The cover closes the top of a robot's base, under a goods tray from which drinks may spill. Datum: mast axis, deck top z = 0, y ahead.

It must come off to the rear with mast and tray in place. The tray's underside is at z = 71. The mast's foot has a flange 106 mm across with screw bosses up to z = 9, and a hub about 54 mm across with lugs reaching 31 mm to the rear and 28 to each side. A square foam seal, 80 mm wide and 6 thick, is squeezed round the hub by the cover and the hatch.

The deck has M4 threads at (±70, ±70). The side shells end at z = 5.2 with radius 190. A hatch that carries a scanner closes whatever stays open ahead of the mast; it lies at z = 23.7 and takes M3 screws at (±44, 56) and (±44, 156). 1,000 a year.

To leave rearward past a standing mast, the cover has to be a C: a slot 76 mm wide, open from just behind the mast to the front edge. I mould it in ABS, 3 mm thick.

Water is the second problem. Round the slot stands an upstand that ends 4 mm above the cover's face; the hatch lies on it, and its inside squeezes the foam seal on three sides. The outer rim is 1.5 mm high and would hold a puddle, so two notches, 12 mm wide and cut down to the face, let it run off outside.

The four deck screws sit in wells that reach down to the deck, so they clamp plastic directly on steel. Each well has a rim 3 mm above the face, twice the height at which water can stand.

Four bosses beside the slot take threaded inserts for the hatch.

The model, in build123d:

```python
"""Top cover. A C, which comes off to the rear with the mast and the trays in place. Here z = 0 is the floor, and the deck's top lies at z = 307.76."""

import math
from build123d import *

WALL = 3  # outer mouldings
DRAFT = 1  # degrees
CLEAR = {2: 2.4, 3: 3.4, 4: 4.5, 5: 5.5, 6: 6.6}  # clearance holes, by thread
BODY_R = 190
INNER_R = BODY_R - WALL
SHELL_TOP = 313
COVER_Z, COVER_LEDGE, COVER_RING, COVER_FACE = SHELL_TOP + 0.5, 323, 329, 327.5
COVER_STEP_R, COVER_FACE_R = 181, 172
COVER_SLOT = 76
HATCH_Z = COVER_FACE + 4
HATCH_SCREWS = [(x, y) for x in (-44, 44) for y in (56, 156)]
DRAIN_Y = 45
DRAIN_W = 12
WELL_RIM = 3
CHASSIS_T = 4.76
DECK_Z = 303
DECK_T = CHASSIS_T
DECK_TOP = DECK_Z + DECK_T
COVER_SCREWS = [(-70, -70), (70, -70), (-70, 70), (70, 70)]
ABOVE = (Align.CENTER, Align.CENTER, Align.MIN)
DOWN = (0, 0, -1)


def tan(degrees):
    return math.tan(math.radians(degrees))


def outline(points, plane=Plane.XZ):
    """A closed outline; a third number rounds that corner."""
    with BuildSketch(plane) as sketch:
        Polygon(*[p[:2] for p in points], align=None)
        for x, y, r in [p for p in points if len(p) == 3]:
            fillet(sketch.vertices().sort_by_distance((x, y, 0))[0], r)
    face = sketch.sketch.face()
    return face if face.normal_at().dot(plane.z_dir) > 0 else -face


def box_outline(x0, x1, y0, y1, r, plane):
    return outline([(x, y, r) if r else (x, y) for x, y in ((x0, y0), (x1, y0), (x1, y1), (x0, y1))], plane)


def boss(plane, d, length, bore=0, draft=DRAFT):
    """A drafted round boss that stands on the plane, d across at its tip; the bore is that wide at its root."""
    with BuildPart(plane) as piece:
        Cone(d / 2 + length * tan(draft), d / 2, length, align=ABOVE)
        if bore:
            Cone(bore / 2, bore / 2 + length * tan(draft / 2), length, align=ABOVE, mode=Mode.SUBTRACT)
    return piece.part


def cover_hollow():
    """What lies under the top cover."""
    ledge, face = COVER_LEDGE - WALL, COVER_FACE - WALL
    with BuildPart() as room:
        revolve(outline([(0, COVER_Z), (INNER_R + 0.3, COVER_Z), (INNER_R - 0.2, ledge), (COVER_STEP_R - WALL + 0.4, ledge), (COVER_STEP_R - WALL - 0.4, face + 1), (COVER_FACE_R, face), (0, face)]), Axis.Z)
    return room.part


def widening(section, length, draft=0.7):
    with BuildPart() as shape:
        extrude(section, length, taper=-draft)
    return shape.part


slot, ring, face = COVER_SLOT / 2, COVER_RING, COVER_FACE
with BuildPart() as upstand:
    extrude(box_outline(-slot - WALL, slot + WALL, -slot - WALL, BODY_R + 10, 4 + WALL, Plane.XY.offset(COVER_LEDGE)), HATCH_Z - COVER_LEDGE, taper=DRAFT)
    add(boss(Plane.XY.offset(COVER_LEDGE), 2 * INNER_R - 2, HATCH_Z - COVER_LEDGE), mode=Mode.INTERSECT)
with BuildPart() as cover:
    revolve(outline([(0, face), (COVER_FACE_R, face), (COVER_FACE_R + 1.5, ring, 1), (COVER_STEP_R - 1, ring, 1.5), (COVER_STEP_R, COVER_LEDGE), (BODY_R - 0.3, COVER_LEDGE, 3), (BODY_R, COVER_Z), (0, COVER_Z)]), Axis.Z)
    add(upstand.part)
    add(cover_hollow(), mode=Mode.SUBTRACT)
    add(widening(box_outline(-slot, slot, -slot, BODY_R + 10, 4, Plane.XY.offset(COVER_Z)), HATCH_Z - COVER_Z), mode=Mode.SUBTRACT)
    with Locations((0, DRAIN_Y, face)), GridLocations(2 * COVER_FACE_R, 0, 2, 1):  # spills leave through the rim
        Box(20, DRAIN_W, ring - face, align=ABOVE, mode=Mode.SUBTRACT)
    for x, y in COVER_SCREWS:  # wells for the screws, with rims above that level
        add([boss(Plane((x, y, face - 1), z_dir=DOWN), 14, face - 1 - DECK_TOP), boss(Plane((x, y, face)), 14, WELL_RIM)])
        add(boss(Plane((x, y, face + WELL_RIM), z_dir=DOWN), 9, face + WELL_RIM - DECK_TOP - WALL), mode=Mode.SUBTRACT)
    with Locations(*[(x, y, DECK_TOP) for x, y in COVER_SCREWS]):
        Cylinder(CLEAR[4] / 2, WALL, align=ABOVE, mode=Mode.SUBTRACT)
    add([boss(Plane((x, y, face)), 9, HATCH_Z - face) for x, y in HATCH_SCREWS])
    add([boss(Plane((x, y, HATCH_Z), z_dir=DOWN), 3.9, 5, draft=0.6) for x, y in HATCH_SCREWS], mode=Mode.SUBTRACT)

result = cover.part
```
